The far end of our rail cart needs an emergency stop and a flashing buzzer. They sit on a small panel that a fitter can take off, with its wiring, from outside.

The end plate has a window 150 mm wide and 70 mm high. Around its centre are four tapped M5 holes, 88 mm to either side and 48 mm up and down. Both devices are standard 22 mm types, held by a ring nut 29 mm across from behind. The stop's head is 40 mm across and its contacts are 38 mm high; the buzzer's bezel is 29 mm. People hit the stop with a gloved palm and must not be hindered by the buzzer. Dry, dusty hall; 60 a year.

Two devices side by side need a flat plate that covers the window and stays stiff under a slap. A laser-cut sheet of DC01, 200 x 120 x 2 mm and painted, does it without a bend. It overlaps the window by 25 mm on every side, so the end plate backs it up.

The device holes are 22.3 mm, the standard size, and 76 mm apart. That leaves 41 mm between the stop's head and the buzzer's bezel for a gloved hand. Each device's axis is 37 mm from the window's side, which clears its ring nut, and the 38 mm high contacts pass through the 70 mm opening.

Four 5.5 mm holes take the M5 screws. The corners are rounded to 8 mm so that they don't catch sleeves.

CAD program (CadQuery, mm):

```python
"""Rear panel."""

import cadquery as cq

PANEL_W = 200
PANEL_H = 120
PANEL_T = 2
PANEL_SCREWS = (176, 96)
PANEL_PITCH = 76
DEVICE_HOLE = 22.3  # IEC 60947-5-1 mounting hole

panel = (
    cq.Workplane("XY")
    .box(PANEL_W, PANEL_H, PANEL_T, centered=(True, True, False))
    .edges("|Z")
    .fillet(8)
)
panel = panel.cut(
    cq.Workplane("XY")
    .rarray(*PANEL_SCREWS, 2, 2)
    .circle(5.5 / 2)
    .extrude(PANEL_T)
)
panel = panel.cut(
    cq.Workplane("XY")
    .pushPoints([(-PANEL_PITCH / 2, 0), (PANEL_PITCH / 2, 0)])
    .circle(DEVICE_HOLE / 2)
    .extrude(PANEL_T)
)

result = panel
```
